Hollow shaft of a robot joint's motor, two in each robot, 400 a year. It turns at up to about 3,000 rpm.

Datum: the gear's seat, z positive towards the gear.
- Gear's wave generator: bore 16, z = 20 to 30, pressed on. A lip seal runs on 16 mm at z = 31 to 34.
- A second lip seal runs on 17 mm at z = −1.5 to 1.5.
- Two 17 x 26 x 5 ball bearings, at z = −9 to −4 and −38.5 to −33.5. Each takes the gear's thrust one way.
- Magnet rotor: bore 51, z = −28.5 to −11.5, bonded.
- Brake hub, bore 16, z = −48 to −40.5; encoder ring, bore about 16, z = −54.5 to −52.5.
- A cable tube, 13 mm outside, passes through the middle and turns slowly with the joint.
- Torque: 2.3 N·m at most.

Thin walls, press fits and seal tracks ask for a strong steel, so I turn the shaft from 42CrMo4. Journals, press seats and seal tracks are ground afterwards.

The diameters step down from the middle, so everything slides on from its own end. The rotor's seat is 50.97 mm, which leaves 0.03 mm for the adhesive, and a 54 mm collar stops the rotor. On either side a 19.5 mm shoulder backs a bearing's inner ring and touches nothing else of it. The journals are 17.01 mm, and the ends 16.03 mm for the wave generator and the brake's hub.

The bore is 14 mm right through, 0.5 mm clear of the cable tube all round. That leaves a wall of 1 mm at the ends. At 2.3 N·m the shear stress there is 2,300 × 8 / 2,660 = 7 MPa. The press fits load the wall far more: 0.03 mm on 16 mm squeezes it with about 0.03 / 16 × 210,000 = 390 MPa. Quenched and tempered, 42CrMo4 yields at 650 MPa in a bar of this size, so the bar must be bought in that state, and the thin wall then holds.

The shaft is 88 mm long, from z = −54.5 to 33.5.

The part in OpenSCAD (millimetres):

```openscad
// Large motor shaft.

$fn = 96;

LEAD_IN = 0.5;
gear_l = 34;
stack = 13;
winding = 5.5;
rotor_bore = 51;

JOURNAL = 17;
SHAFT_END = 16;
SHAFT_BORE = 14;
SHAFT_COLLAR = 19.5;
BEARING_W = 5;
BEARING_Z = -4;
STACK_Z = -13.5;
CASE_FLOOR = 6.5;
BRAKE_T = 12;

stack_end = STACK_Z - stack;
floor_z = stack_end - winding - 1.5;
case_end = floor_z - CASE_FLOOR;
brake_end = case_end - BRAKE_T;

end = SHAFT_END + 0.03;
journal = JOURNAL + 0.01;
rotor = rotor_bore - 0.03;
edge = 0.4;
front = gear_l - 0.5;
cam = gear_l - 14;
collar = BEARING_Z - BEARING_W;
rear = brake_end - 2.5;

// A profile of (diameter, z), with its chamfers worked in.
motor_shaft_profile = [
    [SHAFT_BORE, front],
    [end - 2 * edge, front], [end, front - edge],
    [end, cam], [journal, cam],
    [journal, collar], [SHAFT_COLLAR, collar],
    [SHAFT_COLLAR, collar - 1], [rotor + 3, collar - 1],
    [rotor + 3, STACK_Z + 2], [rotor, STACK_Z + 2],
    [rotor, stack_end - 2 + LEAD_IN], [rotor - 2 * LEAD_IN, stack_end - 2],
    [SHAFT_COLLAR, stack_end - 2],
    [SHAFT_COLLAR, floor_z], [journal, floor_z],
    [journal, case_end - 0.5], [end, case_end - 0.5],
    [end, rear + edge], [end - 2 * edge, rear],
    [SHAFT_BORE, rear]
];

// A piece turned about z to a profile.
module turned(points) {
    rotate_extrude()
        polygon([for (p = points) [p[0] / 2, p[1]]]);
}

turned(motor_shaft_profile);
```
